If a robot's control fails, its elbow is stopped at either end of travel by a finger on the aluminium lower arm, which catches lugs on the elbow. From the arm's face, two M8 threads go 20 mm deep, 20 mm apart along the arm; buffer plates of 44 by 34 mm, each held by two M5 screws 22 mm apart, sit 12.5 mm to either side of the threads' line. Each plate is 3 mm thick and carries 20 mm of polyurethane, which the lugs meet. The lugs sweep past from 6 mm off that face outward, and a blow at full speed reaches an estimated 22 kN on one buffer. We need 300 a year.

A blow tries to tip the finger over, so the buffers sit as low as they can, with their middle 34 mm from the arm. The finger is 25 by 40 mm in section and 76 mm high, and widens to a foot of 40 by 40 by 10 mm with a 2 mm root radius.

The foot is what saves the screws. Tipping about its edge, each M8 sees 22,000 × 34 / (2 × 20) = 19 kN. Without it the lever would be 12.5 mm and the pull 30 kN, close to the 35 kN proof load of a class 12.9 screw. The blow also pushes the finger sideways. Tightened to about 29 kN each, the screws grip with some 2 × 29 × 0.15 = 9 kN, so the finger slips up to 1 mm in its 9 mm holes and each screw takes (22 - 9) / 2 = 6.5 kN in shear. With the 29 kN of pull that makes about 850 MPa, under the screw's yield of 1,100 MPa. But the heads move with the finger, so a slip of 1 mm also bends each screw over its 51 mm grip, by some 6 × 4 × 1 / 51² = 0.9% at the surface. That is past yield, though well short of the 8% that the steel stretches before it breaks; both screws are renewed after such a blow. The heads are sunk 25 mm, so M8 x 70 screws have 19 mm of thread in the arm. The foot's edge presses hard on the aluminium, which a test blow must check.

The finger is milled from 40 mm square C45 bar, which leaves the foot at full width, and is blackened.

The part in build123d (millimetres):

```python
"""Stop finger."""

from typing import NamedTuple
from build123d import *

LEAD = 0.5  # lead-in chamfer of turned pieces and seats
PITCHES = {3: 0.5, 4: 0.7, 5: 0.8, 6: 1, 8: 1.25, 10: 1.5, 12: 1.75, 16: 2}  # ISO metric coarse
CLEAR = {3: 3.4, 4: 4.5, 5: 5.5, 6: 6.6, 8: 9, 10: 11, 12: 13.5, 16: 18}  # clearance holes
SINK = {3: 6.5, 4: 8, 5: 10, 6: 11, 8: 15, 10: 18, 12: 20, 16: 28}  # counterbores


class Holes(NamedTuple):
    """Like holes. Each place has its origin in the mouth and its z out of the metal."""

    places: list
    d: float
    depth: float
    kind: str = "drill"  # drill, ream, jig ream (to its floor), sink (flat floor), bore (milled), seat (bored to fit), tap (blind), tap through, slot
    pitch: float = 0  # of a fine thread
    lead: tuple = (LEAD, LEAD)  # of a seat
    run: float = 0  # of a slot, along the place's x


def spot(way, level, u=0, v=0):
    """The plane that looks along way ("+X" to "-Z") at that level; u and v are its other two coordinates."""
    k, origin, normal = "XYZ".index(way[1]), [u, v], [0, 0, 0]
    origin.insert(k, level)
    normal[k] = 1 if way[0] == "+" else -1
    return Plane(origin, x_dir=(1, 0, 0) if k else (0, 1, 0), z_dir=normal)


def spots(way, level, points):
    return [spot(way, level, *point) for point in points]


def outline(corners):
    """A face through corners (u, v) or (u, v, radius)."""
    clockwise = sum(a[0] * b[1] - a[1] * b[0] for a, b in zip(corners, corners[1:] + corners[:1])) < 0
    with BuildSketch() as shape:
        Polygon(*[corner[:2] for corner in corners[:: -1 if clockwise else 1]], align=None)
        for u, v, *radius in corners:
            if radius:
                fillet(shape.vertices().sort_by_distance((u, v, 0))[0], radius[0])
    return shape.sketch


def oblong(u0, u1, v0, v1, radius=0):
    return outline([(u, v, radius)[: 3 if radius else 2] for u, v in ((u0, v0), (u1, v0), (u1, v1), (u0, v1))])


def spun(rows, plane=Plane.XY):
    """The solid that rows (r, z) or (r, z, radius) sweep about the plane's z."""
    with BuildPart() as body:
        revolve(Plane.XZ * outline(rows), axis=Axis.Z)
    return body.part.moved(plane.location)


def pitch_of(holes):
    return holes.pitch or PITCHES[holes.d]


def pilot_of(holes):
    """Diameter and depth of the hole that is drilled before a blind thread is tapped, or a hole is reamed."""
    if holes.kind == "ream":
        return holes.d - 0.2, holes.depth + 3
    return holes.d - pitch_of(holes), holes.depth + 3 * pitch_of(holes)


def slot_room(r, run, depth):
    with BuildPart() as room:
        with BuildSketch():
            SlotCenterPoint((run / 2, 0), (0, 0), 2 * r)
        extrude(amount=-depth)
    return room.part


def cut(*patterns):
    """Drills, bores or taps each pattern in the part that is being built. Threads are plain, at the major diameter."""
    for holes in patterns:
        r, depth = holes.d / 2, holes.depth
        rows = [(r + holes.lead[0], 0), (r, -holes.lead[1])] if holes.kind == "seat" else [(r, 0)]
        rows.append((r, -depth))
        if holes.kind in ("tap", "ream"):
            core, depth = pilot_of(holes)
            rows += [(core / 2, -holes.depth), (core / 2, -depth)]
        tool = slot_room(r, holes.run, depth) if holes.kind == "slot" else spun([(0, 0), *rows, (0, -depth)])
        add([tool.moved(place.location) for place in holes.places], mode=Mode.SUBTRACT)


def passing(way, level, points, size, depth):
    """Clearance holes for screws of that size."""
    return Holes(spots(way, level, points), CLEAR[size], depth)


def sunk(way, level, points, size, depth):
    """Counterbores for screws of that size."""
    return Holes(spots(way, level, points), SINK[size], depth, "sink")


def extent_of(size, at=(0, 0), margin=0):
    """From and to, on both axes, of a rectangle about that point."""
    return tuple(middle + side * (length / 2 + margin) for length, middle in zip(size, at) for side in (-1, 1))


PAD_SIZE = (44, 34)
PAD_SCREWS = [(-11, 0), (11, 0)]
FINGER_SIZE = (25, 40, 76)
FINGER_SCREWS = [(0, -10), (0, 10)]
FINGER_FOOT, FINGER_ROOT = (40, 10), 2  # width and thickness of the finger's foot; the radius between them
FINGER_PAD_Z = FINGER_FOOT[1] + FINGER_ROOT + PAD_SIZE[0] / 2  # from the arm to the middle of the finger's buffers
FINGER_GRIP = 51
FINGER_HOLES = sunk("+Z", FINGER_SIZE[2], FINGER_SCREWS, 8, FINGER_SIZE[2] - FINGER_GRIP), passing("-Z", 0, FINGER_SCREWS, 8, FINGER_GRIP)
FINGER_SIDES = [("-X", -FINGER_SIZE[0] / 2), ("+X", FINGER_SIZE[0] / 2)]
FINGER_PAD_TAPS = [Holes(spots(*side, [(0, FINGER_PAD_Z + u) for u, _ in PAD_SCREWS]), 5, 9, "tap") for side in FINGER_SIDES]

x, y, length = FINGER_SIZE
with BuildPart() as finger:
    extrude(oblong(*extent_of((FINGER_FOOT[0], y))), FINGER_FOOT[1])
    extrude(oblong(*extent_of((x, y))), length)
    fillet(finger.edges().filter_by(Axis.Y).group_by(Axis.Z)[1].sort_by(Axis.X)[1:-1], FINGER_ROOT)
    cut(*FINGER_HOLES, *FINGER_PAD_TAPS)

result = finger.part
```
